Fourteen loose lines pass a robot's shoulder motor inside a hollow stub, and something must keep them off both. It turns with the motor, through 216 degrees; the stub stands still.

Measure along the joint's axis from the arm's mid-plane. The stub has a 103 mm bore from 65 to 102 mm. The motor's square body ends at 50, its warm brake is 72 mm across up to 82, and its encoder is 50 across up to 108. The motor's plugs stand out below, 38 mm from the axis, between 82 and 106. Four M4 standoffs end at 55 mm, at 44.5 mm left and right and 22 mm above and below the axis. The lines lie on top, in seven stacks of two, up to 8.5 mm high, and must be held to 109 mm. Allow for a 50 N tug at the free end. 300 a year.

The gap between brake and stub is a ring from radius 36 to 51.5. I put a curved trough there, from 38 to 48.5: 2 mm of air over the brake and 3 mm to the stub. Its floor is 2 mm thick, which leaves 8.5 mm for the stacked lines. It opens outward, so lines are laid in rather than threaded, and two pairs of slots take cable ties.

A trough alone, 54 mm long, would be a weak cantilever. So it is part of a 4 mm shell that wraps the brake and grows from a 6 mm foot on the four standoffs. The foot ends 4 mm before the stub. The shell is cut away on a slope toward the tip, which leaves the motor's plugs free below. I estimate under 0.02 mm/N, so 50 N uses 1 mm of the 3; that is to be tested.

Sintered PA12 makes this shape without a mould, and tumbling smooths it for the lines.

The model, in FreeCAD:

```python
"""Harness guide. It turns with the upper arm. Its floor shields the lines from the motor's brake, over an air gap.

z = 0 is the foot's seat on the standoffs, 55 mm from the arm's mid-plane; z runs along the joint's axis to the free end, and +y is up.
GUIDE_Y and GUIDE_TIES count from the mid-plane.
"""

import math
import FreeCAD as App
import Part
from FreeCAD import Vector

CLEARANCE = {3: 3.4, 4: 4.5, 5: 5.5, 6: 6.6, 8: 9}


def pairs(*spots):
    return [(side * x, y) for x, y in spots for side in (-1, 1)]


def polar(r, angle, y=0):
    return r * math.cos(math.radians(angle)), y + r * math.sin(math.radians(angle))


GUIDE_R, GUIDE_HALF, GUIDE_WALL, GUIDE_Y = (38, 48.5), 26, 2, (55, 109)  # a trough through the stub of axis 2, clear of stub and motor
GUIDE_SHELL, GUIDE_FOOT = (42, 122), (54, 123, 6)  # it is part of a shell round the motor's brake: radius, half angle, thickness
GUIDE_SCREWS, GUIDE_TIES = pairs((44.5, -22), (44.5, 22)), (61.2, 103)  # x and y; along the joint's axis
TIE_W, TIE_T = 3.6, 1.2


def sector(inner, outer, half, height):
    """A part of a ring that lies about the y axis."""
    a, b, c = [Vector(*polar(outer, 90 + angle), 0) for angle in (-half, 0, half)]
    d, e, f = [Vector(*polar(inner, 90 + angle), 0) for angle in (half, 0, -half)]
    outline = Part.Wire([
        Part.Arc(a, b, c).toShape(),
        Part.LineSegment(c, d).toShape(),
        Part.Arc(d, e, f).toShape(),
        Part.LineSegment(f, a).toShape(),
    ])
    return Part.Face(outline).extrude(Vector(0, 0, height))


(inner, outer), (reach, half, t), length = GUIDE_R, GUIDE_FOOT, GUIDE_Y[1] - GUIDE_Y[0]
guide = sector(inner, outer, GUIDE_HALF, length)
guide = guide.fuse(sector(inner, *GUIDE_SHELL, length)).removeSplitter()

# the shell narrows from the foot to the trough's tip
corners = [(-reach, t), (GUIDE_SCREWS[0][1], t), (GUIDE_SCREWS[-1][1], length), (-reach, length), (-reach, t)]
slope = Part.Face(Part.makePolygon([Vector(-reach, y, z) for y, z in corners]))
guide = guide.cut(slope.extrude(Vector(2 * reach, 0, 0)))

guide = guide.fuse(sector(inner, reach, half, t)).removeSplitter()
guide = guide.cut(sector(inner + GUIDE_WALL, reach + 1, GUIDE_HALF - math.degrees(GUIDE_WALL / inner), length))

slot_height = TIE_W + 0.4
slots = sector(inner - 1, outer, GUIDE_HALF + math.degrees((TIE_T + 0.5) / inner), slot_height)
slots = slots.cut(sector(inner - 2, reach, GUIDE_HALF, slot_height))
for y in GUIDE_TIES:
    guide = guide.cut(slots.translated(Vector(0, 0, y - GUIDE_Y[0] - 0.2)))

for x, y in GUIDE_SCREWS:
    guide = guide.cut(Part.makeCylinder(CLEARANCE[4] / 2, t, Vector(x, y, 0)))

result = guide.removeSplitter()
Part.show(result)
```
